- The top plate on which a 600 kg rack rests while a robot carries it. The rack may bear only on the plate's two short ends.
- Datum: top face and axis of a slewing ring; y rearward.
- Ring: 206 mm outside at its top, eight M8 threads on a 188 mm circle. A camera looks up through its 104 mm bore.
- Height: at most 25 mm above the ring's face. Covers and screw heads underneath reach to within 6 mm of that face.
- Rack: clear space 800 mm square between its legs.
- A touch screen lies underneath, 285 mm ahead of the axis; its display, 95 × 54 mm, must be usable from above.
- A steel screw head under the plate, 170 mm from the axis at (44, 164), marks the home position for a switch.
- Low weight matters. 2,000 a year.

A load on the two ends bends the plate hardest beside the ring, so metal belongs there and can thin out toward the rim. Sand casting in A356 gives that shape at low weight, and 2,000 a year suits its cheap patterns.

The pad is 750 × 600 mm and 25 mm thick overall. Its deck is only 6 mm. Twelve ribs underneath widen toward a solid hub 280 mm across. I estimate about 60 MPa with 600 kg on the ends, still to be tested.

The 206 mm seat is milled 3 mm deep to centre the pad on the ring, in one set-up with the 106 mm bore. That leaves the top 22 mm above the ring's face. The eight M8 heads are sunk so that the rack can't touch them. The home screw's M6 thread falls on a rib, which gives it 14 mm of depth.

A window of about 120 × 70 mm frees the display. Walls taper at least 2° for the pattern.

The part in CadQuery (millimetres):

```python
"""Pad. The origin is on the ring's axis at the pad's underside, 3 mm below the ring's top face; z points up."""

import math
import cadquery as cq


def polar(r, angle, about=(0, 0)):
    return about[0] + r * math.cos(math.radians(angle)), about[1] + r * math.sin(math.radians(angle))


def rise(run, angle):
    return run * math.tan(math.radians(angle))


SIDES = (-1, 1)
PITCH = {3: 0.5, 4: 0.7, 5: 0.8, 6: 1, 8: 1.25, 10: 1.5, 12: 1.75, 16: 2}
CLEAR = {3: 3.4, 4: 4.5, 5: 5.5, 6: 6.6, 8: 9, 12: 13}
SUNK = {5: (10, 5.5), 8: (14, 8.5)}  # counterbores for ISO 4762 heads
LEAD_IN = 0.5
SCREEN_Y = -285
PAD_L, PAD_W, PAD_T, PAD_R, PAD_CORNER, PAD_BEVEL = 750, 600, 25, 800, 65, 4
PAD_BORE, PAD_PCD, PAD_WINDOW = 106, 188, (120, 70)
PAD_DECK, PAD_RIB, PAD_RIB_ROOT, PAD_HUB, PAD_RIBS, PAD_SEAT = 6, 8, 42, 280, 12, 3  # the ribs widen toward a solid hub: 60 MPa under a rack that bears at both ends
RING_PILOT = 206
HOME_R = 170
HOME_ANGLE = 75
HOME_TAP = 14
HOME_AT = polar(HOME_R, HOME_ANGLE)


def turned(*points):
    """A solid of revolution about z through (radius, z) points."""
    return cq.Workplane("XZ").polyline(points).close().revolve(360, (0, 0), (0, 1))


def seat(d, low, high):
    """A through bore with a lead-in at both ends."""
    r = d / 2
    return turned((0, low), (r + LEAD_IN, low), (r, low + LEAD_IN), (r, high - LEAD_IN), (r + LEAD_IN, high), (0, high))


def drill_depth(d, length):
    return length + 3 * PITCH[d]


def tapped(d, length):
    """A blind tapped hole down from z = 0, with its deeper core hole and the drill's point."""
    core, deep = (d - PITCH[d]) / 2, drill_depth(d, length)
    return turned((0, 0), (d / 2, 0), (d / 2, -length), (core, -length), (core, -deep), (0, -deep - rise(core, 31)))


def plan(half_w, half_l, end_r, corner):
    """The outline from above: straight sides, an arc across each end, round corners."""
    centre = (0, end_r - half_l)
    sweep = math.degrees(math.asin((half_w - corner) / (end_r - corner)))
    x, y = polar(end_r, sweep - 90, centre)
    start = polar(end_r - corner, sweep - 90, centre)[1]
    mid_x, mid_y = polar(corner, (sweep - 90) / 2, (half_w - corner, start))
    return (
        cq.Workplane()
        .moveTo(half_w, -start)
        .threePointArc((mid_x, -mid_y), (x, -y))
        .threePointArc((0, half_l), (-x, -y))
        .threePointArc((-mid_x, -mid_y), (-half_w, -start))
        .lineTo(-half_w, start)
        .threePointArc((-mid_x, mid_y), (-x, y))
        .threePointArc((0, -half_l), (x, y))
        .threePointArc((mid_x, mid_y), (half_w, start))
        .close()
        .val()
    )


def lofted(sections):
    """A solid through (z, outline) sections, with straight flanks."""
    wires = [outline.moved(cq.Location((0, 0, z))) for z, outline in sections]
    return cq.Workplane(obj=cq.Solid.makeLoft(wires, True))


def flipped(points):
    return [(-x, z) for x, z in reversed(points)]


def pad_outside():
    """The pad as cast, about its underside."""
    at = lambda inset: plan(PAD_W / 2 - inset, PAD_L / 2 - inset, PAD_R - inset, PAD_CORNER - inset)
    edge = PAD_T - PAD_BEVEL
    return lofted([(0, at(rise(edge, 3))), (edge, at(0)), (PAD_T, at(PAD_BEVEL))])


def pad_casting():
    outline = plan(PAD_W / 2 - PAD_RIB, PAD_L / 2 - PAD_RIB, PAD_R - PAD_RIB, PAD_CORNER - PAD_RIB)
    tangent_points = [v.Center() for v in outline.Vertices()]
    flank = [(0, PAD_RIB_ROOT / 2), (PAD_HUB / 2 - 5, PAD_RIB_ROOT / 2), (PAD_L / 2 + 40, PAD_RIB / 2)]
    rib = [(x, -y) for x, y in flank] + flank[::-1]
    turns = [cq.Location((0, 0, 0), (0, 0, 1), (k + 0.5) * 360 / PAD_RIBS) for k in range(PAD_RIBS)]
    land = [(rise(-y, 180 / PAD_RIBS), y) for y in (SCREEN_Y + k * (PAD_WINDOW[1] / 2 + PAD_RIB) for k in SIDES)]  # round the window, from rib to rib
    land += flipped(land)
    bays = (  # between the ribs
        cq.Sketch()
        .face(outline)
        .push(turns[:1])  # the circle's seam falls inside a rib
        .circle(PAD_HUB / 2, mode="s")
        .push(turns)
        .polygon(rib + rib[:1], mode="s")
        .reset()
        .polygon(land + land[:1], mode="s")
        .clean()
        .reset()
        .vertices()
        .filter(lambda v: all((v.Center() - p).Length > 0.1 for p in tangent_points))
        .fillet(3.5)
        .reset()
    )
    window = cq.Sketch().rect(PAD_WINDOW[0] + 1.6, PAD_WINDOW[1] + 1.6).vertices().fillet(6).reset()
    return (
        pad_outside()
        .cut(cq.Workplane().placeSketch(bays).extrude(PAD_T - PAD_DECK, taper=2))
        .edges()
        .filter(lambda e: abs(e.Center().z - (PAD_T - PAD_DECK)) < 0.1)
        .fillet(2.5)
        .cut(cq.Workplane(origin=(0, SCREEN_Y, 0)).placeSketch(window).extrude(PAD_T, taper=2))
    )


result = (
    pad_casting()
    .cut(seat(PAD_BORE, PAD_SEAT, PAD_T))
    .cut(turned((0, 0), (RING_PILOT / 2 + LEAD_IN, 0), (RING_PILOT / 2, LEAD_IN), (RING_PILOT / 2, PAD_SEAT), (0, PAD_SEAT)))
    .copyWorkplane(cq.Workplane(origin=(0, 0, PAD_T)))
    .polarArray(PAD_PCD / 2, 0, 360, 8)
    .cboreHole(CLEAR[8], *SUNK[8])
    .cut(tapped(6, HOME_TAP).rotate((0, 0, 0), (1, 0, 0), 180).translate((*HOME_AT, 0)))
)
```
